- Job: the plate at the top of a serving robot's steel frame that the head stands on. It also holds the upper end of the torso's back cover.
- Datum: the head's centre line at the underside of its floor; x forward, z up.
- Neck post: upright 20 mm steel tube at x 23, running through into the head.
- Head: flat plastic floor on z 0, two M5 screws from below at (-10, ±13).
- Back cover: 3 mm plastic. Its outside passes x -50, z -11 and slopes down to the rear at 49 degrees. One M4 screw enters there from outside; its inner side can't be reached.
- Room: the collar's inside is 52 mm ahead and 48 mm to each side.
- Load: a 150 N hand push on the head, 148 mm above the plate.
- 300 a year; indoors, hidden.

A push of 150 N at 148 mm gives 22 N m, which the plate must lead into the post. A disc of 34 mm radius, centred at x 7, supports the head's floor widely and stays inside the collar. Beside the post it is 67 mm across. In 4 mm steel that section sees about 125 MPa on average; in 3 mm it would see about 220, too near the 235 MPa yield.

The back cover's screw needs a seat at 49 degrees. A 14 mm wide tab runs out of the disc to the rear and is folded down by that angle, so one laser-cut blank does both jobs. The tab lies 0.4 mm under the cover, and its 5.4 mm hole takes a pressed-in M4 nut, which needs no hand behind it.

The post passes through a 20.3 mm hole and is welded. The head's screws have 5.5 mm holes.

The part in CadQuery (millimetres):

```python
"""Neck flange. About the head's centre line; its tab is bent down under the back."""

import math
import cadquery as cq

WALL = 3
SHOULDER_X = -46
HEAD_AT = cq.Vector(-69, 0, 1450)
NECK_FLOOR = -148
POST_X, NECK_SCREWS = SHOULDER_X - HEAD_AT.x, [(-10, 13), (-10, -13)]  # the neck post stands over the spine
BACK_SCREW_Z, BACK_SLOPE, BACK_TAB, BACK_TAB_DEPTH = 1291, 49, 14, WALL + 0.4  # one screw under the scarf holds the back
BACK_SCREW_X = -119.087  # the back's skin at the screw's height
CLEAR = {3: 3.4, 4: 4.5, 5: 5.5, 6: 6.6, 8: 9}  # clearance holes
CLINCH = {3: (4.2, 6.3, 1.5), 4: (5.4, 7.9, 2), 5: (6.4, 8.7, 2), 6: (8.7, 11, 4)}  # self-clinching nuts: hole, body, height
TUBE_D = 20
NECK_Z, NECK_X, NECK_R, NECK_PLATE = HEAD_AT.z + NECK_FLOOR, -62, 34, 4  # the flange bears a push of 150 N on the head

slope = math.radians(BACK_SLOPE)

# The plane of the back's skin at its screw.
back_screw = cq.Plane(
    origin=(BACK_SCREW_X - HEAD_AT.x, 0, BACK_SCREW_Z - NECK_Z),
    xDir=(0, -1, 0),
    normal=(-math.sin(slope), 0, math.cos(slope)),
)

# The tab's lower end and its knee, on the outer and the inner side of the sheet
outer_tip = back_screw.toWorldCoords((0, -BACK_TAB / 2, -BACK_TAB_DEPTH))
inner_tip = back_screw.toWorldCoords((0, -BACK_TAB / 2, -BACK_TAB_DEPTH - NECK_PLATE))
outer_knee = outer_tip.x - outer_tip.z / math.tan(slope)
inner_knee = inner_tip.x - (inner_tip.z + NECK_PLATE) / math.tan(slope)

# Sheet that is bent with an inside radius of one thickness
tab = (
    cq.Workplane("XZ")
    .polyline([
        (-NECK_R / 2, 0),
        (outer_knee, 0),
        (outer_tip.x, outer_tip.z),
        (inner_tip.x, inner_tip.z),
        (inner_knee, -NECK_PLATE),
        (-NECK_R / 2, -NECK_PLATE),
    ])
    .close()
    .extrude(BACK_TAB / 2, both=True)
    .edges(cq.selectors.NearestToPointSelector((outer_knee, 0, 0)))
    .fillet(2 * NECK_PLATE)
    .edges(cq.selectors.NearestToPointSelector((inner_knee, 0, -NECK_PLATE)))
    .fillet(NECK_PLATE)
)

flange = (
    cq.Workplane("XY")
    .pushPoints([(NECK_X - HEAD_AT.x, 0)])
    .circle(NECK_R)
    .extrude(-NECK_PLATE)
    .union(tab)
)

post_hole = cq.Workplane("XY").center(POST_X, 0).circle((TUBE_D + 0.3) / 2).extrude(-NECK_PLATE)
screw_holes = cq.Workplane("XY").pushPoints(NECK_SCREWS).circle(CLEAR[5] / 2).extrude(-NECK_PLATE)
nut_hole = cq.Workplane(back_screw).circle(CLINCH[4][0] / 2).extrude(-BACK_TAB_DEPTH - 2 * NECK_PLATE)

result = flange.cut(post_hole).cut(screw_holes).cut(nut_hole)
```
